- Joins the magnet ring and the hollow shaft of a gimbal motor to the plastic link that the motor turns.
- Three in each gimbal, 300,000 a year.
- Datum: the link's seat face, on the motor axis; plus is toward the motor.
- Link: a centring hole 11.1 mm across with a flat 4.95 from the axis, and two 2.2 mm screw holes, 8 mm either side of the axis. Screws come from the link's side. The pan and roll links have a flat seat that reaches past the magnet ring's edge; the tilt link's seat is a ribbed pedestal that reaches only 8 mm to either side of the line of the screws.
- Magnet ring: 27.5 mm outside, 25.9 bore; its end must lie at +1.2.
- Steel shaft: knurled seat of 7.03 mm, with an 8 mm collar that stops at -1.4.
- Above: a bearing's outer ring at +2.6 and coil ends at +3.0, both standing still while the hub turns.
- Loads: 61 mN·m of motor torque, and 1.2 N·m of bending when the user folds the gimbal.

Three things must share one axis here: ring, shaft and link. A casting gives all the steps in one shot, and at 300,000 a year the die is soon paid for. I use aluminium A380. Only the shaft's seat is reamed to 7 mm, and two holes are tapped M2.

The disc is 27.5 mm across and 1.2 thick, which puts the ring's end at its height. A step of 25.82 mm enters the ring's bore and leaves 0.08 for adhesive. The step ends at +2.3, 0.3 under the bearing.

On the back, an 11 mm pilot with a flat 4.9 from the axis drops into the link. It centres the hub and turns the threads to their holes. It also lengthens the shaft's seat to 3.7 mm.

Bending of 1.2 N·m about the line of the screws, over the disc's 13.75 mm radius, pulls 87 N on two screws. On the tilt link's pedestal the lever is only 8 mm, and the pull is 150 N, or 75 N a screw. Each has just over 2 mm of thread.

CAD program (OpenSCAD, mm):

```openscad
// Rotor hub. Joins magnet ring and shaft. A pilot with a flat centres and clocks it in its link, which is screwed to it from behind. The link's seat face, the brief's datum, is at z = -5.6.

$fn = 96;

YOKE_D = 27.5;
YOKE_BORE = 25.9;
YOKE = [-4.4, 5.9];
HUB_END = -7;
HUB_BACK = -5.6;
HUB_TOP = -3.3;
HUB_PILOT = 11;
HUB_FLAT = 4.9;
HUB_SCREW = 2;
HUB_SCREW_R = 8;
SHAFT_SEAT = 7;

PILOT_TAPER = 2;
eps = 0.01;

HUB_SCREWS = [[0, HUB_SCREW_R], [0, -HUB_SCREW_R]];


// The pilot and its flat both narrow toward HUB_END.
module hub_pilot() {
    height = HUB_BACK - HUB_END;
    difference() {
        translate([0, 0, HUB_END])
            cylinder(
                h = height + eps,
                r1 = HUB_PILOT / 2 - height * tan(PILOT_TAPER),
                r2 = HUB_PILOT / 2 + eps * tan(PILOT_TAPER)
            );
        translate([-HUB_FLAT, 0, HUB_BACK])
            rotate([0, -PILOT_TAPER, 0])
                translate([-HUB_PILOT / 2, 0, 0])
                    cube([HUB_PILOT, HUB_PILOT, 4 * height], center = true);
    }
}


module hub_casting() {
    step = YOKE_BORE / 2 - 0.04;
    rotate_extrude()
        polygon([
            [0, HUB_BACK],
            [YOKE_D / 2, HUB_BACK],
            [YOKE_D / 2 - 0.05, YOKE[0]],
            [step, YOKE[0]],
            [step, HUB_TOP - 0.3],
            [step - 0.3, HUB_TOP],
            [0, HUB_TOP]
        ]);
    hub_pilot();
}


module hole(radius) {
    translate([0, 0, HUB_END - 1])
        cylinder(h = HUB_TOP - HUB_END + 2, r = radius);
}


// The flat's cutter is centred on its face, so it spans the pilot's full width.
difference() {
    hub_casting();
    hole(SHAFT_SEAT / 2);
    for (at = HUB_SCREWS)
        translate(at)
            hole(HUB_SCREW / 2);
}
```
